- Closes the rear of a servo motor over its encoder and carries the encoder's connector.
- Datum: joint face z = 0, rearward positive; x right and y up from the shaft axis, seen from the rear.
- Housing: flat face 39 square; M2 threads at (±16.6, ∓11.7) and (±11.7, ∓16.6). The joint must be watertight to IP67.
- Inside: encoder 32.6 across; its leads reach z = 15.7.
- Connector face at y = 23.8, centred on x = 6.1, z = 7.3. Its plug is held by four M2 screws at 16.5 x 7.7 and is removed now and then. The receptacle's foot is 7.6 x 6, 1.6 deep, with seven leads below.
- A 3 mm hex key must pass along the line x = y = 16.26 to reach a mounting screw.
- About 85 °C inside.
- 20,000 a year; at most 30 mm long.

A moulding suits this shape: a round barrel, a square foot and a raised connector block in one piece. PBT-GF30 stands the 85 °C. One core forms the inside and a slide forms the block.

The bore is 33 at its mouth, 0.2 clear of the encoder all round, and 16.4 deep, which clears the leads by 0.7. Barrel and bore taper alike, so the wall stays at 1.8; the end is 1.6.

An O-ring groove of 36 mean diameter lies inside the four screw holes, so the screws need no seals of their own. The screws bear on a 2.5 mm floor, in corners cored from behind.

Plug screws would soon strip plastic, so the block has 3 mm holes for brass inserts. Its underside starts 18.6 above the axis. The key's upper corner is at 18.0, so it passes with 0.6 to spare.

The model, in OpenSCAD:

```openscad
// Encoder cover.

$fn = 96;
eps = 0.01;

SIDE = 40;
FLANGE_T = 5;
FRAME_L = 44;
HOUSING_L = 41;
COVER_L = 18;
FRAME_Z = FLANGE_T;
HOUSING_Z = FRAME_Z + FRAME_L;
COVER_Z = HOUSING_Z + HOUSING_L;
DRAFT = 1;
LEAD_IN = 0.3;
MOUNT_PCD = 46;
MOUNT_ANGLES = [45, 225];
CAST_RELIEF_R = 3.6;
TIE_ANGLES = [135, 315];
// O-rings squeezed by a fifth
CORD = 1;
GROOVE_W = 1.3;
GROOVE_DEPTH = 0.8;
REAR_RING_D = 35;
M2_HOLE = 2.3;
COVER_SIDE = 39.2;
COVER_BASE = 5.5;
BARREL_D = 36.4;
BARREL_EDGE = 0.8;
COVER_BORE = 33;
COVER_END = 1.6;
COVER_FLOOR = 2.5;
COVER_RIM = 0.9;
COVER_BLEND = 0.9;  // inside, between barrel and end: half the wall
COVER_SCREWS = [[-16.6, 11.7], [-11.7, 16.6], [16.6, -11.7], [11.7, -16.6]];
BLOCK_AT = [6.1, 97.3];
BLOCK_TOP = 23.8;
BLOCK_H = 5.2;
BLOCK_SIZE = [21.5, 13.5];
BLOCK_CORNER = 2.5;
// the full corners are cored from behind for the screws
CORNER_POCKET = 8;
CORNER_POCKET_R = 2;
// joins the block to the barrel
NECK_FROM = 0.7;
NECK_H = 10;
NECK_INSET = 0.08;
INSERT_D = 3;
INSERT_L = 3;
GUIDE_D = 1.6;
GUIDE_DEPTH = 3.5;
HOUSING_EDGE = 2;
SEALANT = 0.1;
SIGNAL_SCREWS = [16.5, 7.7];
SIGNAL_FOOT = [7.6, 6];
FOOT_CORNER = 1;
SIGNAL_SUNK = 1.6;
COVER_WINDOW = 12.5;

function polar(r, angle) = [r * cos(angle), r * sin(angle)];
function circle_of(pcd, angles) = [for (a = angles) polar(pcd / 2, a)];
function corners_of(pitch) = [for (i = [-1, 1], j = [-1, 1]) [i * pitch.x / 2, j * pitch.y / 2]];
function slope(degrees) = tan(degrees);

rim = COVER_SIDE / 2 - COVER_RIM - COVER_BASE * slope(DRAFT);
overhang = polar(MOUNT_PCD / 2, 45).x - CAST_RELIEF_R;  // the block stays clear of the key for the mounting screw
neck = [BLOCK_AT.x - BLOCK_SIZE.x / 2, overhang];

// The frame of the connector pad: z up out of the motor, y toward the rear.
module on_top(at, height, origin_z = 0) {
    translate([at.x, height, at.y - origin_z]) rotate([90, 0, 180]) children();
}

module on_block() {
    on_top(BLOCK_AT, BLOCK_TOP, COVER_Z) children();
}

// A rounded block that narrows toward height.
module drafted(size, corner, height, draft, grow = 0) {
    r = corner + grow;
    hull()
        for (at = corners_of([size.x - 2 * corner, size.y - 2 * corner]))
            translate(at) cylinder(h = height, r1 = r, r2 = r - height * slope(draft));
}

// A drafted round with its top edge filleted; below extends it under z = 0.
module drafted_round(r, height, edge, below = 0) {
    centre = [r - (height - edge) * slope(DRAFT) - edge / cos(DRAFT), height - edge];
    steps = 24;
    rotate_extrude($fn = 240)
        polygon(concat(
            [[0, -below], [r + below * slope(DRAFT), -below]],
            [for (i = [0:steps]) centre + polar(edge, DRAFT + (90 - DRAFT) * i / steps)],
            [[0, height]]
        ));
}

// The square body, relieved behind the two mounting holes.
module body() {
    difference() {
        drafted([COVER_SIDE, COVER_SIDE], HOUSING_EDGE, COVER_BASE, DRAFT);
        for (at = circle_of(MOUNT_PCD + sqrt(2) * (SIDE - 2 * CAST_RELIEF_R), MOUNT_ANGLES))
            translate([at.x, at.y, -eps])
                drafted([SIDE, SIDE], CAST_RELIEF_R, COVER_BASE + 2 * eps, -DRAFT, -eps * slope(DRAFT));
    }
}

module corner_pockets() {
    translate([0, 0, COVER_FLOOR]) linear_extrude(COVER_BASE) {
        for (at = circle_of(sqrt(2) * (2 * rim - CORNER_POCKET), TIE_ANGLES))
            translate(at) offset(r = CORNER_POCKET_R)
                square(CORNER_POCKET - 2 * CORNER_POCKET_R, center = true);
        for (at = COVER_SCREWS)
            translate(at) circle(rim - max(abs(at.x), abs(at.y)) - 0.05);
    }
}

module under_block() {
    size = [neck[1] - neck[0] - 0.1, NECK_H];
    length = BLOCK_SIZE.y - LEAD_IN;
    inset = length * slope(DRAFT);
    intersection() {
        translate([(neck[0] + neck[1]) / 2, BLOCK_TOP - BLOCK_H / 2 - NECK_H / 2, NECK_FROM])
            linear_extrude(height = length, scale = [1 - 2 * inset / size.x, 1 - 2 * inset / size.y])
                square(size, center = true);
        on_block() translate([0, 0, -BLOCK_H - NECK_H])
            drafted(BLOCK_SIZE, BLOCK_CORNER, BLOCK_H + NECK_H, 0, -NECK_INSET);
    }
}

module block() {
    difference() {
        on_block() translate([0, 0, -BLOCK_H - 1])
            drafted(BLOCK_SIZE, BLOCK_CORNER, BLOCK_H + 1, DRAFT);
        // drafted underside
        translate([BLOCK_AT.x, BLOCK_TOP - BLOCK_H, 0]) rotate([-DRAFT, 0, 0])
            translate([-SIDE / 2, -SIDE, -SIDE / 2]) cube(SIDE);
    }
}

module ring_groove() {
    translate([0, 0, -eps]) linear_extrude(GROOVE_DEPTH + eps) difference() {
        circle(d = REAR_RING_D + CORD + GROOVE_W, $fn = 240);
        circle(d = REAR_RING_D + CORD - GROOVE_W, $fn = 240);
    }
}

// Room for a receptacle's foot and its pins.
module signal_window(depth, draft, stock = 0) {
    translate([0, 0, stock]) mirror([0, 0, 1])
        drafted(SIGNAL_FOOT, FOOT_CORNER, depth + stock, draft, SEALANT + (SIGNAL_SUNK + stock) * slope(draft));
}

difference() {
    union() {
        difference() {
            body();
            corner_pockets();
        }
        drafted_round(BARREL_D / 2 + COVER_BASE * slope(DRAFT), COVER_L, BARREL_EDGE);
        under_block();
        block();
    }
    drafted_round(COVER_BORE / 2, COVER_L - COVER_END, COVER_BLEND, eps);
    ring_groove();
    for (at = COVER_SCREWS)
        translate([at.x, at.y, -eps]) cylinder(h = COVER_FLOOR + 2 * eps, d = M2_HOLE);
    on_block() {
        signal_window(COVER_WINDOW, DRAFT, eps);
        for (at = corners_of(SIGNAL_SCREWS))
            translate([at.x, at.y, -INSERT_L - 1]) cylinder(h = INSERT_L + 1 + eps, d = INSERT_D);
        for (i = [-1, 1])
            translate([i * SIGNAL_SCREWS.x / 2, 0, -GUIDE_DEPTH]) cylinder(h = GUIDE_DEPTH + eps, d = GUIDE_D);
    }
}
```
